A steel roller carries the mulching head over the ground. I need the end piece that holds its bearing inside the roller's tube.

The tube is 140 mm outside with a 5 mm wall. From the tube's end inward: a shaft seal 35 × 62 × 7 mm comes first, and the ball bearing, 25 × 62 × 17 mm with a seal on each side, starts at 12 mm. A fixed axle stub, 35 mm across under the seal and 25 mm in the bearing, reaches 32 mm in and must touch nothing but those two. The roller turns round it, so the bearing's outer ring turns with your part.

With 330 kg of head and mulch dropping on one end, count on 10 kN. Speed is about 150 rpm. The roller runs in mud and wet grass, and grease must stay in. 300 a year.

Tube and bearing leave a ring between 130 mm and 62 mm. It is turned from S355, which welds well to the tube; 10 kN is light for so thick a ring.

The outside is 129.6 mm, which gives 0.4 mm of play in the tube, with a 2 mm chamfer to lead it in. A 1 mm chamfer at the outer face makes room for the weld. The bearing's seat is 34 mm further in, where the weld's heat disturbs it less.

One bore takes both seal and bearing, since both are 62 mm outside. It is 61.98 mm, because a turning outer ring would creep in a loose seat. It is 29 mm deep, the 12 mm in front plus the bearing's 17. Behind it a 3 mm lip, open to 50 mm, stops the bearing and clears the axle stub. The space between seal and bearing holds grease, and the bearing's own seals keep it from running into the tube.

The part in build123d (millimetres):

```python
"""Ground plug."""

from functools import cache
from build123d import *

LEAD_IN = 0.5
PRESS = 0.02
SEAM = 0.4  # play of the plug in the tube it is welded into
B6305 = (25, 62, 17)
WHEEL_BORE = 50
WHEEL_SEAT = B6305[1] - PRESS
GROUND_D = 140
GROUND_WALL = 5
GROUND_PLUG_L = 32
GROUND_SUNK = 12


def turned(*corners):
    """Half the section of a round piece, from (diameter, z); a third number chamfers that corner."""
    with BuildSketch(Plane.XZ) as shape:
        Polygon(*[(c[0] / 2, c[1]) for c in corners], align=None)
        for c in corners:
            if len(c) > 2:
                chamfer(shape.vertices().sort_by_distance((c[0] / 2, c[1], 0))[0], c[2])
    return shape.sketch


@cache
def make_ground_plug():
    """Origin: its outer face."""
    fit, deep = GROUND_D - 2 * GROUND_WALL - SEAM, GROUND_SUNK + B6305[2]
    with BuildPart() as plug:
        revolve(turned((WHEEL_BORE, -GROUND_PLUG_L), (fit, -GROUND_PLUG_L, 2), (fit, 0, 1), (WHEEL_SEAT, 0, LEAD_IN), (WHEEL_SEAT, -deep), (WHEEL_BORE, -deep)))
    return plug.part


result = make_ground_plug()
```
